The ladder deck of a crawler chassis needs a cross-piece at each end to tie its two side rails together. The rails are 60 mm square tubes with 4 mm walls, and their outer faces are 440 mm apart. The customer also bolts light equipment here from above with two M12 bolts, 148 mm either side of the middle, loading the piece with up to 1 kN. Mud and rain reach it all the time, so the rails' ends must not stay open. 200 a year.

Strength hardly matters here: 1 kN in the middle of a 380 mm span is 95 N m, only 6 MPa in a 60 by 60 by 4 mm tube. What settles the shape is the corner. I use the same S355 section as the rails and saw both ends at 45 degrees, 440 mm over the long side. If the rails are mitred to match, each corner closes with one weld round the tube and needs no end cap.

The two 13.5 mm holes go straight through the upper and lower walls, so a long M12 bolt can take its nut underneath. Nothing props the walls apart inside: at the usual 80 N m a class 8.8 bolt pulls about 33 kN and dents them. So the nut gets a washer and threadlocker and only 15 N m, about 6 kN, which is plenty for light equipment. Their centres lie 42 mm from the mitre along the tube's centreline, clear of the corner weld. They are drilled in a jig after sawing.

The part in FreeCAD (millimetres):

```python
"""End member."""

import math
import FreeCAD as App
import Part
from FreeCAD import Vector

TUBE, TUBE_WALL, TUBE_R = 60, 4, 6
DECK_W = 440
FIXING_D = 13.5  # clearance holes for the M12 bolts of the customer's equipment
END_HOLE_X = 148


def tan(degrees):
    return math.tan(math.radians(degrees))


def rounded_bar(length, w, h, r):
    """A bar along x, centred on the origin, with its long edges rounded."""
    bar = Part.makeBox(length, w, h, Vector(-length / 2, -w / 2, -h / 2))
    return bar.makeFillet(r, [e for e in bar.Edges if e.BoundBox.XLength > length / 2])


def tube(length, w, h, wall, r):
    outside = rounded_bar(length, w, h, r)
    inside = rounded_bar(length, w - 2 * wall, h - 2 * wall, r - wall)
    return outside.cut(inside)


def mitre_cut(length, angle, half):
    """Plan of a bar along x whose ends lean in toward +y."""
    lean = half * tan(angle)
    corners = [
        Vector(-length / 2 - lean, -half, 0),
        Vector(length / 2 + lean, -half, 0),
        Vector(length / 2 - lean, half, 0),
        Vector(-length / 2 + lean, half, 0),
    ]
    return Part.Face(Part.makePolygon(corners + corners[:1]))


# the tube starts over-long and the mitres bring it to DECK_W
member = tube(DECK_W + TUBE, TUBE, TUBE, TUBE_WALL, TUBE_R)
plan = mitre_cut(DECK_W - TUBE, 45, TUBE)
plan.translate(Vector(0, 0, -TUBE))
member = member.common(plan.extrude(Vector(0, 0, 2 * TUBE)))

for x in (-END_HOLE_X, END_HOLE_X):
    member = member.cut(Part.makeCylinder(FIXING_D / 2, 2 * TUBE, Vector(x, 0, -TUBE)))

result = member
Part.show(result)
```
